The crawler this belongs to hangs on a steel tower by magnets, and only its tyres keep it from sliding down.

- Rim: aluminium, 280 mm diameter, 50 mm wide, plain cylinder.
- The axle stands 150 mm from the wall before the magnets pull. It may sink by no more than about 2 mm, or the magnets come too close to weld caps.
- Radial load 1.9 kN per tyre; drive torque up to 400 N m.
- In turns the tyre is dragged over the paint.
- Wet, painted or freshly ground steel, outdoors.
- Nothing may stand out beyond the rim's sides.
- 160 a year, with a simple mould at most.

Grip and a small, known squash are what count here. A solid ring of rubber 10 mm thick brings the 280 mm rim to 300 mm, so the axle stands at 150 mm.

If it squashes by 1.5 mm, the contact is about 2 × √(2 × 150 × 1.5) = 42 mm long and 50 wide, which puts 0.9 MPa on the rubber. The grade and hardness that give this squash, and the grip on wet paint, are to be found by test.

The rubber is moulded and cured on the rim. A stretched-on ring could creep round under torque; the bond sees at most 400/0.14 = 2.9 kN. Nearly all of that passes where the tyre touches the wall, on about 42 × 50 = 2,100 mm² and not on the whole rim, which makes 1.4 MPa. Rubber cured on a blasted and primed rim holds several MPa, so the bond carries it, but not with so much in hand that the rim's preparation could be skimped.

The tread is plain, which gives the full width for contact and keeps the mould a simple turned ring. The outer edges have a 1 mm radius.

The model, in CadQuery:

```python
"""Tyre."""

import cadquery as cq

WHEEL_D, WHEEL_W = 300, 50
RIM_D = 280

tyre = (
    cq.Workplane("XY", origin=(0, 0, -WHEEL_W / 2))
    .circle(WHEEL_D / 2)
    .circle(RIM_D / 2)
    .extrude(WHEEL_W)
    .edges(cq.selectors.RadiusNthSelector(-1))
    .fillet(1)
)

result = tyre
```
